An air slide has both its hose ports at one end. This plate closes the other end and must lead air from a hollow guide shaft into the cylinder tube. In mm, x is from the middle, z from the bed, y outward from the inner face.

- Hollow shaft at x 45, z 23: 16 diameter to a shoulder at y 2.5, then a stud M12 x 1, 15 long. The stud's first 2.2 is a neck of 10.4 for a 1.5 O-ring. Air bore 7.
- Tube spigot at x 0, z 28: 25 diameter, 5 deep, bore 16.
- Solid shaft at x -45, z 23: 16 diameter, 2.5 deep, end tapped M8.
- M14 x 1.5 absorber at x -44 and stop bolt at x 44, z 43; 814 N and 344 N.
- Bed screws at x ±25, y 9: M6 from above or M8 from below.
- Switch rail at x 65: M3 at y 5, z 38.75.
- 1.05 MPa proof; tooling passes at z 54.
- Yearly need: 2,000.

The air path sets the thickness. The stud ends 17.5 mm deep, and its hole runs on to 21.5 mm. One 5 mm drilling from the right side, centred 19.5 mm deep, crosses that space and ends in a 21 mm chamber behind the spigot. An M6 plug closes its mouth. With 25.5 mm of plate, 3.5 mm remains behind the chamber. An outside pipe would add two fittings and leak points.

The shaft's shoulder seats at 2.5 mm. Behind it, a 12.8 mm gland surrounds the neck and squeezes the O-ring by 20%. The chamber is narrower than the spigot's seat, which leaves a ledge for the spigot to stand on.

I mill the plate from 6061-T6 bar and anodise it; every passage is a straight drilling. The solid shaft's M8 screw sits in a deep counterbore, over a 5.7 mm web. Bed holes are counterbored for M6 and tapped M8 from below. The height of 53 mm clears the tooling.

CAD program (OpenSCAD, mm):

```openscad
// Far plate.

$fn = 96;
eps = 0.01;

BORE = 25;
STROKE = 140;
TUBE_Z = 28;
SHAFT_SEAT_D = 16;
SHAFT_X = 45;
SHAFT_Z = 23;
PLATE_W = 130;
PLATE_H = 53;
PORT_T = 16.5;
FAR_T = 25.5;
BLOCK_L = 86;
END_GAP = 1;  // carriage to plate, on the stop bolt
SPAN = BLOCK_L + STROKE + 2 * END_GAP;
FAR_Y = PORT_T + SPAN;
EDGE = 0.3;
CORE = [[3, 2.5], [6, 5], [8, 6.8]];  // tap drills of the ISO coarse threads M3, M6 and M8
MOUNT_X = 25;
MOUNT_Y = 8.5;
MOUNT_PITCH = STROKE + 105;
MOUNT_BORE_D = 11;  // takes the head of ISO 4762 M6
MOUNT_BORE_DEPTH = 6.5;
MOUNT_M = 8;  // from below
MOUNT_THREAD = 10;
FAR_MOUNT_Y = MOUNT_Y + MOUNT_PITCH - FAR_Y;
STOP_X = 44;
STOP_Z = 43;
STOP_M = 14;
SPIGOT_SEAT = 5;  // depths
SHAFT_SEAT = 2.5;
END_CLEAR = 9;
END_BORE_D = 13.5;
END_WEB = 5.7;
CROSS_Y = 19.5;  // air drilling across the far plate
CROSS_DEPTH = 58.5;
PLUG_M = 6;
PLUG_THREAD = 10.5;
CHAMBER_D = 21;
CHAMBER_DEPTH = 22;
NECK_L = 2.2;
GLAND_D = 12.8;
STUD_M = 12;
STUD_PITCH = 1;
STUD_THREAD = 19.2;  // in the far plate
STUD_DRILLED = 21.5;
RAIL_Y = 6;
RAIL_L = SPAN + 23;
CHANNEL_Z = 38.75;
RAIL_M = 3;
RAIL_CLEAR = 3.4;
RAIL_THREAD = 7.5;
RAIL_DRILLED = 8.5;
RAIL_RELIEF = 2;  // clearance bore ahead of each thread: the M3 screw stretches over 3.3 and engages 4.7
RAIL_HOLES = [7.5, RAIL_L - 7.5];

// Rotations that turn +z to the outward normal of a face
UP = [0, 0, 0];
DOWN = [180, 0, 0];
RIGHT = [0, 90, 0];
FRONT = [90, 0, 0];
BACK = [-90, 0, 0];

// Places on a face that looks along normal.
module on(normal, points) {
    for (point = points)
        translate(point) rotate(normal) children();
}

// A plain hole, down from the face.
module hole(d, depth) {
    translate([0, 0, -depth]) cylinder(d = d, h = depth + eps);
}

// A hole with a chamfered mouth.
module bore(d, depth, lead = EDGE) {
    hole(d, depth);
    translate([0, 0, -2 * lead])
        cylinder(r1 = d / 2 - lead, r2 = d / 2 + lead + eps, h = 2 * lead + eps);
}

// A tapped hole, with its tap drill running on.
module tapped(m, thread, drilled, core = undef) {
    bore(m, thread);
    hole(is_undef(core) ? lookup(m, CORE) : core, drilled);
}

// A tapped hole that starts below a clearance bore, so that its screw stretches over more than a diameter.
module relieved(m, thread, drilled, clear, relief) {
    bore(clear, relief);
    hole(m, thread);
    hole(lookup(m, CORE), drilled);
}

// The plate's block, chamfered around its front and back faces.
module block() {
    hull() {
        translate([-PLATE_W / 2, EDGE, 0])
            cube([PLATE_W, FAR_T - 2 * EDGE, PLATE_H]);
        translate([-PLATE_W / 2 + EDGE, 0, EDGE])
            cube([PLATE_W - 2 * EDGE, FAR_T, PLATE_H - 2 * EDGE]);
    }
}

// Mounting holes, stop threads, and the seats of spigot and solid shaft.
module end_plate() {
    difference() {
        block();
        on(UP, [for (x = [-MOUNT_X, MOUNT_X]) [x, FAR_MOUNT_Y, PLATE_H]])
            bore(MOUNT_BORE_D, MOUNT_BORE_DEPTH);
        on(DOWN, [for (x = [-MOUNT_X, MOUNT_X]) [x, FAR_MOUNT_Y, 0]])
            tapped(MOUNT_M, MOUNT_THREAD, PLATE_H);
        on(FRONT, [for (x = [-STOP_X, STOP_X]) [x, 0, STOP_Z]])
            bore(STOP_M, FAR_T);
        on(BACK, [for (x = [-STOP_X, STOP_X]) [x, FAR_T, STOP_Z]])
            bore(STOP_M, FAR_T);
        on(FRONT, [[0, 0, TUBE_Z]])
            bore(BORE, SPIGOT_SEAT);
        on(FRONT, [[-SHAFT_X, 0, SHAFT_Z]])
            bore(SHAFT_SEAT_D, SHAFT_SEAT);
        on(BACK, [[-SHAFT_X, FAR_T, SHAFT_Z]]) {
            bore(END_BORE_D, FAR_T - SHAFT_SEAT - END_WEB);
            hole(END_CLEAR, FAR_T);
        }
    }
}

difference() {
    end_plate();
    // Seat, O-ring gland and thread of the hollow shaft
    on(FRONT, [[SHAFT_X, 0, SHAFT_Z]]) {
        bore(SHAFT_SEAT_D, SHAFT_SEAT);
        tapped(STUD_M, STUD_THREAD, STUD_DRILLED, STUD_M - STUD_PITCH);
    }
    on(FRONT, [[SHAFT_X, SHAFT_SEAT, SHAFT_Z]])
        bore(GLAND_D, NECK_L);
    // The air's way from that shaft to the far chamber
    on(FRONT, [[0, 0, TUBE_Z]])
        hole(CHAMBER_D, CHAMBER_DEPTH);
    on(RIGHT, [[PLATE_W / 2, CROSS_Y, SHAFT_Z]])
        tapped(PLUG_M, PLUG_THREAD, CROSS_DEPTH);
    on(RIGHT, [[PLATE_W / 2, RAIL_Y + RAIL_HOLES[1] - FAR_Y, CHANNEL_Z]])
        relieved(RAIL_M, RAIL_THREAD, RAIL_DRILLED, RAIL_CLEAR, RAIL_RELIEF);
}
```
